A plate stays under a drone's belly, and a 3.8 kg sprayer hooks onto it by hand. Positions in mm are from the sprayer's neck axis, x aft.

- The belly has M3 threads at (-43, ±30) and (53, ±30).
- The sprayer brings four studs, which work at (-30, ±18) and (30, ±24). Each has a 9 mm head, 2.1 high, on a 5 mm neck, 2.25 long, above an 11 mm shoulder.
- The studs rise 10 mm aft of those places, then slide forward.
- A connector hangs from the belly with its face at (-21, 31). It is 10 wide and reaches 9 forward. Its plug, 8 long, makes the same movement.
- A 14 mm wide leaf latch is held from below by M3 screws at (-17.5, 0) and (-10, 0).
- A hard landing pulls down with 340 N and tips the sprayer's front down with 14 N·m.
- Outdoor use; 150 a year.

The plate must let four studs in, carry them and leave the connector free. I mill it from 6061 plate, 112 × 74 × 5 mm, with slots, channels and windows in one set-up so that they agree; the countersinks follow from the other side.

Each keyhole has a 9.6 mm entry, countersunk to 12.6 mm from below, so the studs find it by feel. A 5.2 mm slot leads forward from it. Above the slot a 9.6 mm channel leaves a ledge 2.1 mm thick, which fits the stud's 2.25 mm neck with 0.15 mm of play. The landing puts 340 / 4 + 14 / (2 × 0.06) = 202 N on each front stud, about 6.5 MPa on the ledge.

The belly screws are countersunk and lie flush. A notch open to one side clears the connector and the plug's whole path. Four windows save about 14 g.

The part in CadQuery (millimetres):

```python
"""Quick mount.

x = 0 lies 3 aft of the sprayer's neck axis; only STUDS and LEAF_SCREWS count from that axis. z points up, and the belly is at z = -20.
"""

import cadquery as cq

CLEAR = {2: 2.4, 2.2: 2.5, 2.5: 2.9, 2.9: 3.3, 3: 3.4, 4: 4.5}  # clearance holes
BELLY = -20
MOUNT_SCREWS = [(x, y) for x in (-46, 50) for y in (-30, 30)]
PORT_AT = (-24, 31)
PORT_W = 10
PORT_SOCKET = 9
PORT_PLUG = 8
NECK_X = -3
MOUNT_X, MOUNT_HALF, MOUNT_T, MOUNT_SLIDE = (-54, 58), 37, 5, 10
STUDS = [(x, s * y) for x, y in ((-30, 18), (30, 24)) for s in (-1, 1)]  # the rear pair is wider, so the sprayer goes on one way only
MOUNT_WINDOWS = [(NECK_X + 18, 0, 24, 18), (NECK_X + 10, -19, 18, 14), (NECK_X + 10, 19, 18, 14), (NECK_X - 34, 0, 20, 14)]
KEYHOLE, KEY_SLOT, KEY_LEDGE, KEY_MOUTH = 9.6, 5.2, -22.9, 12.6
LEAF_SCREWS = (-17.5, -10)
UNDER = BELLY - MOUNT_T


def rounded(x, y, half, radius):
    """A plate-thick rounded rectangle between two limits in x, centred on y."""
    return (
        cq.Workplane("XY", origin=((x[0] + x[1]) / 2, y, UNDER))
        .rect(x[1] - x[0], 2 * half)
        .extrude(MOUNT_T)
        .edges("|Z")
        .fillet(radius)
    )


def keyholes(d, z):
    return (
        cq.Workplane("XY", origin=(0, 0, z))
        .pushPoints([(NECK_X + x + MOUNT_SLIDE / 2, y) for x, y in STUDS])
        .slot2D(MOUNT_SLIDE + d, d)
        .extrude(MOUNT_T)
    )


def port_notch():
    """Room for the accessory socket, and for the plug as it comes up and slides into it."""
    x, y = PORT_AT
    return rounded((x - PORT_SOCKET - 2, x + PORT_PLUG + MOUNT_SLIDE + 2.5), y + 5, PORT_W / 2 + 5.5, 3.2)


KEY_ENTRIES = [(NECK_X + x + MOUNT_SLIDE, y) for x, y in STUDS]


def make_quick_mount():
    mount = (
        rounded(MOUNT_X, 0, MOUNT_HALF, 7)
        .cut(keyholes(KEY_SLOT, UNDER))
        .cut(keyholes(KEYHOLE, KEY_LEDGE))
        .faces("<Z")
        .workplane(origin=(0, 0, 0))
        .pushPoints(KEY_ENTRIES)
        .cskHole(KEYHOLE, KEY_MOUTH, 90)
        .cut(port_notch())
    )
    for x, y, length, width in MOUNT_WINDOWS:
        mount = mount.cut(cq.Workplane("XY", origin=(x, y, UNDER)).slot2D(length, width).extrude(MOUNT_T))
    return (
        mount.faces("<Z")
        .workplane(origin=(0, 0, 0))
        .pushPoints(MOUNT_SCREWS)
        .cskHole(CLEAR[3], 2 * 3.36, 90)
        .faces(">Z")
        .workplane(origin=(0, 0, 0))
        .pushPoints([(NECK_X + x, 0) for x in LEAF_SCREWS])
        .hole(3)
    )


result = make_quick_mount()
```
